- Closes the top of a force sensor after wiring, yet lets it breathe: trapped air would push on the sensor as it warms.
- Datum: centre of the sensor's top face, z up.
- Sits in a 48 mm bore on a ledge at z = -4.5. The ledge's opening is 46 mm.
- A flat part bolted over the face at z = 0 keeps it in. Air escapes through shallow grooves in that face.
- Seal: O-ring 45 x 1.5.
- An 8 mm self-adhesive membrane is stuck to the inside.
- Below the ledge only a central space is free, 16 mm across and down to z = -13.
- The bore offers no grip, and the technician must get it out again for service.
- Yearly need: 5.

The part above holds the lid in, so it needs no screws and can be a plain plug. It is 47.9 mm across and 4 mm thick, which puts its top 0.5 mm under the sensor face and leaves the air a way to the grooves. A groove with a 45.5 mm root squeezes the O-ring by 17%, which also stops the lid rattling.

One central hole does two jobs. Its upper 6 mm are threaded M3, so any M3 screw pulls the lid out. The 2.5 mm core hole runs right through to the membrane. A boss below, 9 mm across and 4 mm high, gives the thread its length and the 8 mm membrane a flat seat, and stays inside the free space.

I turn it from 6061-T6 bar, with boss, rim and groove in one chucking.

The part in FreeCAD (millimetres):

```python
"""Lid. Here z = 0 is the face that rests on the ledge, 4.5 mm below the sensor's top face."""

import FreeCAD as App
import Part
from FreeCAD import Vector

CENTRING_D = 48
LEAD_IN = 0.3
LID_T = 4
LID_PLAY = 0.1
LID_CORD = 1.5
LID_GROOVE_D = 45.5
LID_GROOVE_W = 2
LID_BOSS_D, LID_BOSS_H, PULL_DEPTH = 9, 4, 6
M3 = 3
M3_CORE = 2.5

DOWN = Vector(0, 0, -1)

lid = Part.makeCylinder((CENTRING_D - LID_PLAY) / 2, LID_T)
lid = lid.makeChamfer(LEAD_IN, [e for e in lid.Edges if isinstance(e.Curve, Part.Circle)])
boss = Part.makeCylinder(LID_BOSS_D / 2, LID_BOSS_H, Vector(0, 0, -LID_BOSS_H))
lid = lid.fuse(boss).removeSplitter()

groove_base = Vector(0, 0, (LID_T - LID_GROOVE_W) / 2)
groove = Part.makeCylinder(LID_GROOVE_D / 2 + LID_CORD, LID_GROOVE_W, groove_base)
groove = groove.cut(Part.makeCylinder(LID_GROOVE_D / 2, LID_GROOVE_W, groove_base))
lid = lid.cut(groove)

# pull thread: core right through, threaded length, lead-in
top = Vector(0, 0, LID_T)
lid = lid.cut(Part.makeCylinder(M3_CORE / 2, LID_T + LID_BOSS_H + 1, top, DOWN))
lid = lid.cut(Part.makeCylinder(M3 / 2, PULL_DEPTH, top, DOWN))
lid = lid.cut(Part.makeCone(M3 / 2 + LEAD_IN, M3 / 2, LEAD_IN, top, DOWN))

result = lid.removeSplitter()
Part.show(result)
```
